- A robot's plastic shell drops over its chassis. At each end this part lets the shell be screwed down from below onto a soft seal.
- Datum: the robot's centre, on the chassis sill's top face; x across, y toward the end.
- Shell: ASA, 2.8 mm thick. Its inside lies at x ±192.6 and y 348.2, 12 mm above the sill, with 24.5 mm corners. It widens downward, by 3.5° at the sides and 5.8° at the end.
- Seal: foam 6 mm thick on the sill, to be held at 4 by spacers.
- M4 screws come up at (±184, 250), (±160, 340) and (±55, 340), often undone for service.
- Covers over the axles end at y 214; hull plates reach x ±166 and y 320.
- Sun and rain; the shell grows and shrinks.
- 200 a year.

The part is a U-shaped strip that follows the shell's inside round both corners, from y 215 to the end wall. It is routed from 8 mm ASA sheet; a laser would melt and char the edge, and draw hydrogen cyanide from the plastic. The same plastic as the shell bonds well to it and grows with it in the sun, so the joint is not sheared.

The edge is cut square, 0.1 mm off the wall at the top. The lean opens that to 0.6 mm at the sides and 0.9 at the end, a wedge that adhesive fills.

At 18 mm wide, the strip stays clear of the hull plates and leaves at least 5.2 mm of plastic beside each screw's hole.

Threads cut in ASA would not last through repeated service. The six holes are therefore 5.6 mm, drilled in a jig for M4 heat-set inserts, and the 8 mm thickness holds inserts of full length. It also keeps the strip stiff between screws, so the foam is pressed evenly.

Common M4 heat-set inserts need that 5.6 mm. A hole of 5 mm would be 0.6 mm too small: the insert would melt more plastic than its knurls can take up, and the rest would well out round it, where the spacer has to seat.

The model, in CadQuery:

```python
"""End flange. z = 0 is its underside, 4 mm above the sill's top face; FLANGE_Z and the heights in SHELL_ROWS count from the ground."""

import cadquery as cq

SIDES = (-1, 1)
AXLE_Y = 160
SHELL_ROWS = ((104, 196, 352, 26), (251, 187, 337, 46), (259, 181, 331, 42), (292, 178, 327, 40))
FLANGE_WIDTH = 18
FLANGE_SHEET = 8
FLANGE_GAP = 0.1
FLANGE_Z = 106
INSERT_D = 5.6  # the hole that common M4 heat-set inserts need
SKIRT_SCREWS = [(a * x, b * y) for x, y in ((184, 60), (184, 250), (160, 340), (55, 340)) for a in SIDES for b in SIDES]
SKIRT_WALL = 2.8  # the sheet is drawn thinner down the walls
COWL_R = 46
COWL_WALL = 8


def skirt_strip(end, hole, play):
    """Lies against the inside of the skirt, round one end or along one side, and stops so far short of the axle cowls."""
    (z0, *low), (z1, *high) = SHELL_ROWS[:2]
    share, cowl = (FLANGE_Z + FLANGE_SHEET - z0) / (z1 - z0), COWL_R + COWL_WALL + play
    half_width, half_length, corner = (a + (b - a) * share - SKIRT_WALL - FLANGE_GAP for a, b in zip(low, high))
    outer, inner = (
        cq.Workplane("XY")
        .rect(2 * (half_width - inset), 2 * (half_length - inset))
        .extrude(FLANGE_SHEET)
        .edges("|Z")
        .fillet(corner - inset)
        for inset in (0, FLANGE_WIDTH)
    )
    holes = cq.Workplane("XY").pushPoints(SKIRT_SCREWS).circle(hole / 2).extrude(FLANGE_SHEET)
    stretch = (
        cq.Workplane("XY")
        .center(*((0, AXLE_Y + cowl + half_length / 2) if end else (half_width, 0)))
        .rect(*((3 * half_width, half_length) if end else (half_width, 2 * (AXLE_Y - cowl))))
        .extrude(FLANGE_SHEET)
    )
    return outer.cut(inner).cut(holes).intersect(stretch)


end = True

result = skirt_strip(end, INSERT_D, 1)  # holes for M4 heat-set inserts
```
